Both stages of a model truck's planetary gearbox run in this one fixed ring, which is also the outer wall and must stay within 42 mm across. From its front end at z = 0, three 17-tooth planets run at 7.2 mm from the axis between z = 4.55 and 10.05, and three 14-tooth planets at 7.9 mm between 13.35 and 17.85, all laid out for 46 internal teeth of module 0.5 and 20°; 32 mm h7 flanges enter 0.8 mm at each end and stand 17.5 mm apart, each with two lugs 4 × 1.6 × 1.4 high at radius 14.6, at 22.5 and 202.5° in front and -22.5 and 157.5° behind, while four M2.5 screws pass on a 28 mm circle at 45°. Peak torque to the front flange is 1.18 N m, tooth force is 27 N at each larger planet, and 50,000 are needed a year by a factory that can't cut gears.

With no gear cutting, the teeth have to come from the tool. A toothed core rod forms them in pressed and sintered steel, so they run straight through and serve both stages from one form.

The ring is 35 mm across and 19.1 mm long. Each end has a turned register, 32.02 mm wide and 0.8 deep, that centres a flange on the teeth. Pockets in the register floors take the lugs with 0.15 mm of play along the circle, and 0.2 mm below so that the flanges seat on the floor and not on the lugs.

The screw holes are 2.7 mm. They come within about 0.5 mm of the tooth roots, too thin a wall to press, so they are drilled after sintering. That wall is the weak spot; the lugs keep the torque off the screws beside it. Both outer edges have 0.7 mm chamfers.

The model, in CadQuery:

```python
"""Ring gear."""

from math import acos, cos, degrees, pi, radians, sin, tan
import cadquery as cq

FLANGE_D = 32
TIE_CIRCLE, TIE_ANGLE = 28, 45
TIE_HOLE = 2.7
RING_D, RING_L, RING_CHAMFER = 35, 19.1, 0.7
REGISTER_DEPTH, REGISTER_PLAY = 0.8, 0.02  # both flanges are centred in the ring's ends
LUG_R, LUG_ANGLE, LUG_L, LUG_W, LUG_H = 14.6, 22.5, 4, 1.6, 1.4  # two on each flange clock the ring and take its torque
LUG_DRAFT, LUG_PLAY = 7, (0.15, 0.3, 0.2)  # play in the ring's pockets: along, across and below
MODULE, PRESSURE_ANGLE = 0.5, radians(20)
RING_TEETH, RING_TIP_R = 46, 11.15
RING_THINNING = 0.055


def polar(r, angle):
    return (r * cos(radians(angle)), r * sin(radians(angle)))


def involute(angle):
    return tan(angle) - angle


def toothed(teeth, shift, thinning, root_r, flank_from, flank_to, tip_r):
    """Involute teeth, the first along +x; arcs through root_r and tip_r join the flanks."""
    base_r = MODULE * teeth / 2 * cos(PRESSURE_ANGLE)
    at_base = (pi / 2 + 2 * shift * tan(PRESSURE_ANGLE) - thinning / MODULE) / teeth + involute(PRESSURE_ANGLE)
    radii = [flank_from + (flank_to - flank_from) * (k / 5) ** 1.5 for k in range(6)]
    flank = [(r, degrees(at_base - involute(acos(min(base_r / r, 1))))) for r in radii]
    pitch = 360 / teeth
    profile = cq.Workplane("XY").moveTo(*polar(flank_from, -flank[0][1]))
    for middle in [k * pitch for k in range(teeth)]:
        rising = [polar(r, middle - half) for r, half in flank]
        falling = [polar(r, middle + half) for r, half in reversed(flank)]
        profile = (
            profile.spline(rising[1:], includeCurrent=True)
            .threePointArc(polar(tip_r, middle), falling[0])
            .spline(falling[1:], includeCurrent=True)
            .threePointArc(polar(root_r, middle + pitch / 2), polar(flank_from, middle + pitch - flank[0][1]))
        )
    return profile.close()


def ring_teeth():
    pitch_r = MODULE * RING_TEETH / 2
    return toothed(RING_TEETH, 0, -RING_THINNING, RING_TIP_R, RING_TIP_R, pitch_r + 1.05 * MODULE, pitch_r + 1.25 * MODULE)


def other_end(tool):
    """The same tool, turned over to the ring's top end."""
    return tool.rotate((0, 0, RING_L / 2), (1, 0, RING_L / 2), 180)


register = (
    cq.Workplane("XY")
    .circle((FLANGE_D + REGISTER_PLAY) / 2)
    .extrude(REGISTER_DEPTH)
    .faces(">Z")
    .edges()
    .fillet(0.2)
)
pockets = (
    cq.Workplane("XY", origin=(0, 0, REGISTER_DEPTH))
    .polarArray(LUG_R, LUG_ANGLE, 360, 2)
    .slot2D(LUG_L + LUG_PLAY[0], LUG_W + LUG_PLAY[1], 90)
    .extrude(LUG_H + LUG_PLAY[2], taper=LUG_DRAFT)
)

result = (
    cq.Workplane("XY")
    .circle(RING_D / 2)
    .extrude(RING_L)
    .faces("|Z")
    .edges()
    .chamfer(RING_CHAMFER)
    .cut(register)
    .cut(other_end(register))
    .cut(ring_teeth().extrude(RING_L))
    .cut(pockets)
    .cut(other_end(pockets))
    .faces(">Z")
    .workplane(origin=(0, 0, RING_L))
    .polarArray(TIE_CIRCLE / 2, TIE_ANGLE, 360, 4)
    .hole(TIE_HOLE)
)
```
